Two drive wheels of an indoor robot hang on separate swing arms, and this part joins the arms so that the wheels rise together freely but share load when the robot leans. Each arm ends in a level steel shelf 6 mm thick, whose underside is 47 mm above the floor, with M6 threads 118 and 135 mm from the robot's middle on a line across it; the shelves begin 110 mm from the middle. The arms' pivots are 198 mm ahead of that line, the wheels 130 mm behind the pivots, and up to 115 N of tyre load has to pass from one wheel to the other, many times a day on a damp floor. 150 robots a year take one each.

When both arms rise, a straight bar between them just goes along. When they move apart, it twists and bends into an S, and that carries the load. A plain flat strip does both without a joint that could wear.

The tyre's 115 N is 115 x 130 / 198 = 76 N at the shelf. The S has no bending at its middle, so the inner screw, 118 mm out, sees 9.0 N m. I make the strip 44 x 4. Less the 6.6 mm hole it has 100 mm³ there, which gives about 90 N/mm² before twist is added, and the load that twist carries comes off the bending. The robot leans both ways, so the stress reverses, and at the hole's edge it peaks at about 1.8 times as much, 162 N/mm². Rolled S355 bears some 190 for good and S235 only some 145, so it is S355. A strip 25 wide would have 49 mm³ at the hole and, with a factor of 1.7, peak at about 310 N/mm², so it could crack there.

It is 288 mm long, 9 mm past the outer screws, and two screws at each end stop it from turning. It's laser-cut, then tumbled, since a burr on an edge could start a fatigue crack, and zinc-plated. At 44 wide the strip itself is 1.8 times as stiff as at 25, so a bump under one wheel takes more load off the other. How stiffly it couples the wheels is to be measured on the first robot.

The part in build123d (millimetres):

```python
"""Twist beam."""

from build123d import *

BEAM, BEAM_SCREWS = (288, 44, 4), (118, 135)  # the width keeps the inner holes' edges from cracking
SIDES = (1, -1)  # left, right


def paired(*points):
    """The points on the left, and then their mirror images."""
    return [(side * x, y) for side in SIDES for x, y in points]


def drilled(*patterns):
    """Round holes as a sketch. A pattern is a diameter and its points."""
    with BuildSketch() as holes:
        for d, points in patterns:
            with Locations(*points):
                Circle(d / 2)
    return holes.sketch


def beam_screws():
    return paired(*[(x, 0) for x in BEAM_SCREWS])


with BuildPart() as beam:
    with BuildSketch():
        RectangleRounded(*BEAM[:2], 4)
        add(drilled((6.6, beam_screws())), mode=Mode.SUBTRACT)
    extrude(amount=BEAM[2])

result = beam.part
```
